The rod links an air piston to a tool plate that is guided separately. Datum: the floor of the piston's rod bore.

- Piston, aluminium: a 6 H7 bore, 8 mm deep, ends at the datum. An M4 thread, 10.5 deep, continues below it; the joint gets 1.2 N m.
- Tool plate: takes a male M6 thread, 16 mm long, ending 495 mm from the datum.
- Between them it slides through a composite bush for a 6 mm shaft and a nitrile lip seal. It is fitted piston end first, through that seal.

Air pushes with 220 N and pulls with 200 N. Fully out, its tip is 445 mm ahead of the bush's middle. It moves at up to 500 mm/s, in dust. The fitter needs to hold it still while coupling the plate. Our shop neither grinds nor chromes. Make 300 a year.

Buckling comes first. A 6 mm steel rod, pinned over 445 mm, fails at π² × 205,000 × 63.6 / 445² = 650 N, three times the push. The seal and bush need a hard, fine surface that the shop can't produce, so I buy C45 bar ground to h6 and hard chromed, and turn only its ends.

At the piston end an M4 stud, 8 mm long, pulls the rod in, and a 5.96 mm pilot, 8 mm long, keeps it straight. At 1.2 N m the stud pulls about 1.5 kN: 212 MPa in its 3 mm relief, and 134 MPa on the 11 mm² shoulder, which the aluminium still bears. A short ramp from 5.5 mm opens the seal's lips as the rod enters.

At the other end, behind the M6 thread, two milled flats 5 mm apart take a spanner.

The model, in CadQuery:

```python
"""Piston rod. Its shoulder meets the piston at z = 0."""

import cadquery as cq

BLOCK_L = 122
NOTCH_L = 69.5
WEB = BLOCK_L - NOTCH_L
SHAFT_OUT = 25
STROKE = 384
TUBE_L = 435
HEAD_L = 20
CUSHION_L = 15
HEAD_X = -WEB
TUBE_FRONT_X = HEAD_X - HEAD_L - CUSHION_L
SLIP = 0.04  # off every pilot
LEAD_IN = 0.5
SPIGOT_L = 5
ROD_D = 6
ROD_FLATS, ROD_FLATS_FROM, ROD_FLATS_L = 5, 17.5, 6
ROD_STUD_M = 4
ROD_STUD_L = 8
ROD_RELIEF_D = 3
ROD_RELIEF_W = 1.4
ROD_RAMP_D, ROD_RAMP_L = 5.5, 0.9  # the rod goes through its seal stud first, and this ramp opens the lips
ROD_PILOT_L = 8  # the rod stands this deep in an H7 bore of the piston
PISTON_L = 9
PISTON_CAP_L = 25
SPEAR_L = 16
MAGNET_T = 4
RING_PLAY = 0.2  # the piston carries a ring magnet, with this play along its seat
HUB_L = MAGNET_T + RING_PLAY
OVERTRAVEL = (TUBE_L - 2 * SPIGOT_L - STROKE - PISTON_L - HUB_L - PISTON_CAP_L) / 2  # the piston's spare travel at each end: pads outside the cylinder end the stroke first
PISTON_X = TUBE_FRONT_X - SPIGOT_L - OVERTRAVEL - STROKE
ROD_X = PISTON_X + SPEAR_L - ROD_PILOT_L
ROD_L = SHAFT_OUT - ROD_X


def turned(*points):
    """A solid turned about the z axis, from (diameter, z) points."""
    return cq.Workplane("XZ").polyline([(d / 2, z) for d, z in points]).close().revolve(360, (0, 0), (0, 1))


ROD_STUD = [
    (0, -ROD_STUD_L),
    (ROD_STUD_M - 2 * LEAD_IN, -ROD_STUD_L),
    (ROD_STUD_M, -ROD_STUD_L + LEAD_IN),
    (ROD_STUD_M, -ROD_RELIEF_W),
    (ROD_RELIEF_D, -ROD_RELIEF_W),
    (ROD_RELIEF_D, 0),
]
ROD_PILOT = [(ROD_RAMP_D, 0), (ROD_D - SLIP, ROD_RAMP_L), (ROD_D - SLIP, ROD_PILOT_L), (ROD_D, ROD_PILOT_L + LEAD_IN)]
ROD_END = [(ROD_D, ROD_L - 0.7), (ROD_D - 2 * 0.7, ROD_L), (0, ROD_L)]

flats = (
    cq.Workplane("XY", origin=(0, 0, ROD_L - ROD_FLATS_FROM))
    .pushPoints([(0, side * (ROD_FLATS + ROD_D) / 2) for side in (-1, 1)])
    .rect(ROD_D, ROD_D)
    .extrude(-ROD_FLATS_L)
)

rod = turned(*ROD_STUD, *ROD_PILOT, *ROD_END).cut(flats)

result = rod
```
